A small vane oil pump works submerged in oil of up to 80 °C and needs a cover that closes its 29 mm chamber against 2.4 bar, while two blades with 0.08 mm of end play slide on it at 1,440 rpm. In mm from the shaft's axis, seen from outside, the iron housing's flat end has corners at about (±18, −76), (±40, −38), (±40, 30) and (±8, 61), rounded to 8 mm, and is held by M5 screws at (±31, 24) and (±23, −48); in it lie a 24 mm strainer disc with a bound rim at (24, −26), through which the pump draws its oil, and at (−27, −5) a relief valve with a 3.5 mm seat, whose spring, 5 mm inside and 6 mm outside, bears on the cover and whose oil must escape. The yearly need is 2,400, and a wall stands 11 mm behind the housing, with the 5 mm screw heads in that space; two 9 mm bosses on the wall, at (±19, 53), come to within 5 mm of the housing.

The blades run on this cover, so it must be flat and stay flat under pressure. I laser cut it from 4 mm mild steel to the housing's outline and grind the running face, which leaves 3.8 mm. The oil bath keeps it from rusting.

With 2.4 bar on the whole chamber, 0.24 × 660 ≈ 158 N, a loose disc through the four screws, 90 mm wide, would bulge by 0.55 × 158 × 45² / (210,000 × 3.8³) ≈ 0.015 mm. That is small beside the blades' 0.08 mm of play. With the screw heads the cover takes 8.8 of the 11 mm behind the housing. Under the wall's two bosses, clear of the heads, it takes 3.8 of the 5 mm and leaves 1.2 mm.

The strainer's window is 20 mm, so 2 mm of steel holds the disc's rim all round. The relief hole is 4 mm: the spring, 5 mm inside, still bears on solid metal, and the hole's 12.6 mm² is more than the seat's 9.6 mm², so it doesn't choke the valve. Four 5.5 mm holes pass the screws.

CAD program (CadQuery, mm):

```python
"""Oil pump cover."""

import cadquery as cq

SIDES = (1, -1)


def pairs(*places):
    """Each place and its mirror image across the pump's middle."""
    return [(s * x, *rest) for x, *rest in places for s in SIDES]


STACK_BOTTOM = -76
PUMP_COVER_T = 3.8
HOUSING_OUTLINE, HOUSING_SCREWS = [(18, STACK_BOTTOM), (40, -38), (40, 30), (8, 61)], pairs((31, 24), (23, -48))
STRAINER_AT = (24, -26)
STRAINER_WINDOW = 20
RELIEF = (-27, -5)


def symmetric(right):
    return [*right, *[(-x, y) for x, y in right[::-1]]]


result = (
    cq.Workplane("XY")
    .polyline(symmetric(HOUSING_OUTLINE))
    .close()
    .extrude(PUMP_COVER_T)
    .edges("|Z")
    .fillet(8)
    .faces(">Z")
    .workplane(origin=(0, 0, 0))
    .pushPoints([STRAINER_AT])
    .hole(STRAINER_WINDOW)
    .pushPoints(HOUSING_SCREWS)
    .hole(5.5)
    .pushPoints([RELIEF])
    .hole(4)
)
```
